This part closes the robot end of a 120 mm air cylinder in the aluminium body of a robot tool changer, and centres the changer in the robot flange's 125 H7 recess, while the flange itself must clamp only on the body. Measured down from the body's robot face, it rests at 7.1 mm in a 175 H7 counterbore, stops the piston's 84 mm pad at 5.6 mm and backs a spring 44 mm across at 2.1 mm; lock air arrives through a 4.2 mm hole in the seat, 65.8 mm off the axis, and an O-ring in the seat, 139 to 146 mm across, seals around it. The seat also has six M6 threads for the cover's screws, 24 mm deep and evenly spaced on a 158 mm circle. For 300 changers a year it must be light, work at 5 to 80 °C, bear 16,740 mm² × 0.8 MPa = 13.4 kN of air plus 0.9 kN of spring, and come off safely although the spring is still compressed by 17.5 mm.

Two fits decide how well the changer is centred: the rim in the body and the spigot in the robot. Both are turned in one chucking. I use 7075-T6, hard anodised, because it expands with the body and weighs about 0.5 kg, where steel would weigh 1.5 kg.

The rim is 174.94 mm across and 6.9 mm thick, so it ends 0.2 mm below the body's face and the robot clamps the body alone. The 124.97 mm spigot stands 4 mm above that face. Underneath, a recess 137 mm across and 1.5 mm deep leads air from the hole to the cylinder and ends just inside the O-ring. A 46 mm pocket holds the spring and leaves 6.1 mm of metal; the thinnest ring, between the spigot and the recess's edge, has 6.9 − 1.5 = 5.4 mm. Taken as a flat plate 5.4 mm thick, held at its screws, the cover sees 1.24 × 0.8 × 79² / 5.4² = 212 MPa from the air; 7075-T6 yields at about 500 MPa.

Six M6 button-head screws fit the thin rim; cap heads would leave 0.4 mm under them. At 25 mm long they still hold when the spring has gone slack.

The part in OpenSCAD (millimetres):

```openscad
// Cover. z = 0 is the rim's underside, 7.1 mm below the body's robot face; z points to the robot.

$fn = 360;

CLEAR = [[4, 4.5], [5, 5.5], [6, 6.6], [8, 8.6], [10, 11]];
SINK = [[5, 10], [6, 11], [8, 13.6], [10, 17.5]];
SUNK = 0.5;  // heads lie this far under their face
PLAY = 0.1;
EDGE = 0.5;
THICK = 60;
SPIGOT_D = 125;
SPIGOT_H = 4;
SPIGOT_UNDER = 0.03;
CAGE_TOP = 14;
STROKE = 21;
PISTON_H = 19.5;
COVER_D = 175;
COVER_PLAY = 0.06;
COVER_SUNK = 0.2;
COVER_RECESS = 137;
COVER_RECESS_DEEP = 1.5;  // lock air comes in through the recess
COVER_CIRCLE = 158;
COVER_ANGLES = [30:60:330];
COVER_M = 6;
BUTTON_H = 3.3;
SPRING_SEAT = 46;
COVER_POCKET = 5;
FLOOR_Z = CAGE_TOP - PLAY;  // the piston's lower stop, counted up from the body's tool-side face
COVER_Z = FLOOR_Z + PISTON_H + STROKE - COVER_RECESS_DEEP;
COVER_T = THICK - COVER_SUNK - COVER_Z;
COVER_H = THICK + SPIGOT_H - COVER_Z;
eps = 0.01;

rim = COVER_D - COVER_PLAY;
spigot = SPIGOT_D - SPIGOT_UNDER;

// A hole that runs down from z = 0.
module bore(d, depth) {
    translate([0, 0, -depth])
        cylinder(d = d, h = depth + eps);
}

module blank() {
    rotate_extrude()
        polygon([
            [0, 0],
            [rim / 2 - EDGE, 0],
            [rim / 2, EDGE],
            [rim / 2, COVER_T - EDGE],
            [rim / 2 - EDGE, COVER_T],
            [spigot / 2, COVER_T],
            [spigot / 2, COVER_H - EDGE],
            [spigot / 2 - EDGE, COVER_H],
            [0, COVER_H]
        ]);
}

module cover() {
    difference() {
        blank();
        mirror([0, 0, 1]) {
            bore(COVER_RECESS, COVER_RECESS_DEEP);
            bore(SPRING_SEAT, COVER_POCKET);
        }
        for (a = COVER_ANGLES)
            rotate([0, 0, a])
                translate([COVER_CIRCLE / 2, 0, COVER_T]) {
                    bore(lookup(COVER_M, CLEAR), COVER_T + eps);
                    bore(lookup(COVER_M, SINK), BUTTON_H + SUNK);
                }
    }
}

cover();
```
